Each of the three poles of a 13.8 kV load break switch needs a fixed contact, 120 a year in all, that joins the supply bar to two swinging blades, carries 84 A and has to stand 28 kA for 2 s. Measured from the middle of its insulator's end face, which has two M10 threads 46 mm apart crosswise, the closed blades' centreline is 55 mm out; they are 40 mm wide, hinge 340 mm below, swing 60° outward, press with 77 N each on whatever fills the 10 mm between them, and are joined at height 0 by a pin with a 16 mm spacer. The supply bar is 50 mm wide with 14.3 mm holes 95 and 139.45 mm up, an arc chute's bracket has 6.6 mm holes 35 and 55 mm up and 24 mm to one side, and closing on a live circuit draws an arc at first touch.

The supply bar needs a plate flat on the insulator, and the blades need a tongue at right angles to it. Cast in one piece, the two have no joint in the current's path. Milling them from solid would turn most of a 194 × 72 × 103 mm block into chips, so I choose investment casting in brass. The back is ground to lie flat on the insulator, and both sides of the tongue for the blades; the piece is silver plated.

The tongue is 10 mm thick and 60 mm high. A 20 mm slot lets the blades' 16 mm spacer in and leaves two prongs. The upper one reaches 103 mm out and the lower 83 mm, so the closing blades touch the upper one first and the arc marks its tip, away from the closed contact faces. Both tips taper at 1 in 4 to spread the blades.

The prongs have 2 × 20 × 10 = 400 mm². A fault gives 28,000 × 1.414/400 = 99 A√s/mm², which brass has to prove in a test.

CAD program (OpenSCAD, mm):

```openscad
// Break terminal. A slotted tongue whose longer prong takes the closing arc, and a NEMA pad.
// The origin is the middle of the insulator's end face; x points outward, y up and z crosswise.

$fn = 96;
eps = 0.01;

NEMA_HOLE = 14.3;  // NEMA two-hole pad
NEMA_PITCH = 44.45;
PAD_T = 8;
INSULATOR_H = 175;
INSERT_BOLTS = 46;
PAD_W = 72;
PAD_R = 10;
BLADE_X = 230;
TONGUE_T = 10;
TONGUE_W = 60;
JAW_Y = 340;
TONGUE_X = BLADE_X - INSULATOR_H;
JAW_PAD_Y = 435;
TONGUE_ROOT = 20;
ROOT_R = 2;
CAST_STOCK = 0.42;
CHUTE_SCREWS = [375, 395];
CHUTE_FOOT_Z = 24;
CHUTE_HOLE = 6;
BOLT_HOLE = 11;  // clearance for M10
BOTH = [-1, 1];

cast_t = TONGUE_T + 2 * CAST_STOCK;

// A hole through the pad.
module drill(d, y, z) {
    translate([-eps, y, z])
        rotate([0, 90, 0])
            cylinder(d = d, h = PAD_T + 2 * eps);
}

// The plate of the terminal; x = 0 on its insulator.
module terminal_pad(y0, y1) {
    rotate([90, 0, 90])
        linear_extrude(PAD_T)
            translate([y0 + PAD_R, -PAD_W / 2 + PAD_R])
                offset(r = PAD_R)
                    square([y1 - y0 - 2 * PAD_R, PAD_W - 2 * PAD_R]);
}

// Profile of a root of width w that flares into the pad.
module flare(w) {
    difference() {
        translate([PAD_T / 2, -w / 2 - ROOT_R])
            square([PAD_T / 2 + ROOT_R, w + 2 * ROOT_R]);
        for (side = BOTH)
            translate([PAD_T + ROOT_R, side * (w / 2 + ROOT_R)])
                circle(r = ROOT_R);
    }
}

// Fillet around the tongue, mitred at its corners.
module root_fillet() {
    intersection() {
        linear_extrude(PAD_W, center = true)
            flare(TONGUE_W);
        rotate([90, 0, 0])
            linear_extrude(PAD_W, center = true)
                flare(cast_t);
    }
}

module prong(y, tip) {
    side = cast_t / 2;
    lead = tip - 4 * (2 + CAST_STOCK);  // lead-in of 1 in 4
    end = TONGUE_T / 2 - 2;
    translate([0, y, 0])
        rotate([90, 0, 0])
            linear_extrude(20, center = true)
                polygon([[0, side], [lead, side], [tip, end],
                         [tip, -end], [lead, -side], [0, -side]]);
}

module break_casting() {
    translate([0, -TONGUE_W / 2, -cast_t / 2])
        cube([TONGUE_X - 12, TONGUE_W, cast_t]);
    prong(-20, TONGUE_X + 28);
    prong(20, TONGUE_X + 48);
    terminal_pad(-35, JAW_PAD_Y - JAW_Y + NEMA_PITCH + 20);
    root_fillet();
}

difference() {
    break_casting();

    // both sides of the tongue ground
    for (side = BOTH)
        translate([TONGUE_ROOT, -PAD_W, side * TONGUE_T * 3 / 4 - TONGUE_T / 4])
            cube([INSULATOR_H - TONGUE_ROOT, 2 * PAD_W, TONGUE_T / 2]);

    // the insulator's bolts
    for (side = BOTH)
        drill(BOLT_HOLE, 0, side * INSERT_BOLTS / 2);

    for (y = [0, NEMA_PITCH])
        drill(NEMA_HOLE, JAW_PAD_Y - JAW_Y + y, 0);

    for (y = CHUTE_SCREWS)
        drill(CHUTE_HOLE, y - JAW_Y, CHUTE_FOOT_Z);
}
```
